- Cross-member between the two legs at one end of a foosball table. It stops them splaying or closing when players shove the table.
- The legs' inner faces are 526 mm apart.
- On each face a round spigot, 47 mm in diameter and 36 mm long, points at the other leg. It has an M6 thread in its underside, 18 mm from the face.
- Load: at most 300 N along the member, in either direction, from a slammed rod.
- Fitted by the buyer with a hex key. In plain view, and kicked by shoes.
- 6,000 a year.

A tube that slips over both spigots lines the legs up by itself and hides the joint. The stock size 50.8 x 1.5 mm has a 47.8 mm bore. Its 0.8 mm of play leaves room for the coatings on both parts.

The length is 525 mm, which leaves 0.5 mm at each leg. A 7 mm hole through the lower wall only, 17.5 mm from each end, lies under the spigot's thread. The M6 screw pulls the tube up against the spigot and takes out the play. If the clamping slips, 300 N on 6 x 1.5 mm of wall is 33 MPa, little for S235 steel.

The tube is sawn, drilled and chromed, a finish that stands up to shoes.

The model, in CadQuery:

```python
"""Brace."""

import cadquery as cq

INNER = 686
PLAY = 0.5
LEG_D = 80
BRACE_D = 50.8
BRACE_WALL, BRACE_L = 1.5, INNER - 2 * (LEG_D + PLAY)
SPIGOT_L = 36
BRACE_SCREW = SPIGOT_L / 2
BRACE_HOLE = 7
BRACE_HOLES = [s * (INNER / 2 - LEG_D - BRACE_SCREW) for s in (-1, 1)]

tube = (
    cq.Workplane("XY")
    .workplane(offset=-BRACE_L / 2)
    .circle(BRACE_D / 2)
    .circle(BRACE_D / 2 - BRACE_WALL)
    .extrude(BRACE_L)
)

# screw holes through the -Y wall only
screw_holes = (
    cq.Workplane("XZ")
    .pushPoints([(0, z) for z in BRACE_HOLES])
    .circle(BRACE_HOLE / 2)
    .extrude(BRACE_D)
)

result = tube.cut(screw_holes)
```
